At the front of a palletizing robot, the two halves of its sheet-steel housing meet over a turning belt pulley. They need something firm behind them to be screwed to. One per robot, 100 a year.

Datum: the front face of the frame, on the robot's middle and at the height of the housing's screws. The pulley's axis lies 27 mm below. The pulley is 97 mm across, and its shaft reaches 55 mm forward. The frame has M6 threads at 96 mm to the left and right, at the datum height. The housing's inner surface is 68.5 mm in front of the frame. One M6 x 8 screw comes through each half, 19 mm left and right of the middle, through 1.5 mm of sheet.

Someone may lean on the housing there with 300 N. It must not reach the pulley.

The support has to stand in front of the pulley but can only be fixed beside it, so it becomes a hat-shaped bridge. It is laser-cut from 6.35 mm S235 strip, 30 mm wide, bent four times and zinc-plated.

The legs stand 120 mm apart inside, which leaves 11 mm on each side of the pulley. The inside of the front lies 62 mm from the frame, 7 mm beyond the shaft's end. Its outer face then meets the housing at 68.5 mm. The feet have 6.6 mm holes at ±96 mm for the frame's screws.

The thickness comes from the housing screws. An M6 x 8 leaves 6.5 mm behind the sheet, so the strip can be tapped directly and needs no nuts. It is also stiff enough: 300 N in the middle of a 126 mm span gives at most 9.5 N m, or 47 MPa.

CAD program (build123d, mm):

```python
"""Cover bracket."""

from build123d import *

T2 = 1.52
T6 = 6.35
CLEAR = {3: 3.4, 4: 4.5, 5: 5.5, 6: 6.6, 8: 9, 10: 11, 12: 13.5, 16: 17.5, 20: 22}
FRAME_FRONT = -312
SHELL_FRONT = -382
FRONT_SCREW = (19, 622)
COVER_BRACKET_W, COVER_BRACKET_H, COVER_BRACKET_BOLT = 120, 30, 96
Z = Vector(0, 0, 1)


def holes(d, points, depth=None, on=Plane.XY):
    with Locations(on), Locations(*points):
        Hole(d / 2, depth)


def nearest(sketch, *points):
    return [sketch.vertices().sort_by_distance((*p, 0))[0] for p in points]


def beside(points, by):
    """A line of points moved square to itself, to its left."""
    normals = [Z.cross(Vector(b) - Vector(a)).normalized() for a, b in zip(points, points[1:])]
    pairs = zip([normals[0], *normals], [*normals, normals[-1]])
    return [tuple(Vector(p) + (m + n) * (by / (1 + m.dot(n))))[:2] for p, (m, n) in zip(points, pairs)]


def bent(points, t, radius):
    """The section of a bent strip, t thick to the left of a line of points, with its inside radius."""
    other = beside(points, t)
    with BuildSketch() as sketch:
        Polygon(*points, *reversed(other))
        for a, b, c, twin in zip(points, points[1:], points[2:], other[1:]):
            left = (Vector(b) - Vector(a)).cross(Vector(c) - Vector(b)).Z > 0
            fillet(nearest(sketch, twin), radius if left else radius + t)
            fillet(nearest(sketch, b), radius + t if left else radius)
    return sketch.sketch


x, toe, front = COVER_BRACKET_W / 2, COVER_BRACKET_BOLT + 12, SHELL_FRONT + T2 + T6 - FRAME_FRONT
with BuildPart() as part:
    extrude(bent([(toe, 0), (x, 0), (x, front), (-x, front), (-x, 0), (-toe, 0)], T6, 8), COVER_BRACKET_H / 2, both=True)
    holes(CLEAR[6], [(s * COVER_BRACKET_BOLT, 0) for s in (1, -1)], on=Plane.XZ)
    holes(6, [(s * FRONT_SCREW[0], 0) for s in (1, -1)], on=Plane.XZ)

result = part.part
```
